- After winding, something must close each stator slot and keep wires out of the gap where the rotor turns.
- Radii are from the shaft axis. The slot's mouth is 2.4 mm wide and opens into the slot at radius 49.5. The stack is 75 mm long.
- A 0.25 mm film liner covers both slot sides up to the mouth and stands out 3 mm at each end. Between its legs the slot is 3.6 mm wide at radius 49.5 and 4.1 mm at 52.5.
- The coil starts at radius 50.2, with 0.4 mm free at each side between it and the liner.
- It goes in from the end of the slot, over finished coils. Varnish follows; class F.
- Needed: 36 a motor, 54,000 a year.

A flat strip would leave a seam at each edge, where a wire could reach the steel. This wedge is a shallow channel: its web covers the mouth and its legs run 3 mm down inside the liner, so the two films overlap.

The web is about 3.5 mm wide over a 2.4 mm mouth and can't pass through it. Film of 0.35 mm fits the 0.7 mm above the coil and the 0.4 mm beside it, yet is stiff enough to push in from the end. The legs spread with the slot's sides. The bends have a 0.7 mm outside radius, which a hot former gives without cracking the film.

Its length is 81 mm, matching the liner, so the overlap continues 3 mm beyond the stack at both ends. The strips are polyester film faced with fleece, in a class F grade, as the bare film is only class B. They are die cut and bent hot.

The part in CadQuery (millimetres):

```python
"""Slot wedge."""

import math
import cadquery as cq

STACK = 75
SLOTS = 36
SLOT_ANGLE = 360 / SLOTS
TOOTH_W = 4.5
SLOT_TOP = 49.5
LINER_T, CUFF, VARNISH = 0.25, 3, 0.03
LINER_TOP = SLOT_TOP + VARNISH
CAP_T = 0.35
CAP_LAP = 3
CAP_INSET = LINER_T + 2 * VARNISH


def slot_half_width(radius, inset=0):
    """The teeth have parallel sides, so a slot widens outward."""
    half = math.radians(SLOT_ANGLE / 2)
    return radius * math.tan(half) - (TOOTH_W / 2 + inset) / math.cos(half)


def cap_outline(top, inset):
    """One face of a cupped strip: its web at the radius top, and legs that follow the slot's sides."""
    flank = [(r, slot_half_width(r, CAP_INSET + inset)) for r in (top + inset, top + CAP_LAP)]
    points = [(r, -w) for r, w in flank] + flank[::-1]
    return (
        cq.Sketch()
        .polygon(points + points[:1])
        .vertices("<X")
        .fillet(2 * CAP_T - inset)
        .reset()
    )


top = LINER_TOP
length = STACK + 2 * CUFF
base = cq.Workplane("XY", origin=(0, 0, -CUFF))

cap = (
    base.placeSketch(cap_outline(top, 0))
    .extrude(length)
    .cut(base.placeSketch(cap_outline(top, CAP_T)).extrude(length))
)

result = cap
```
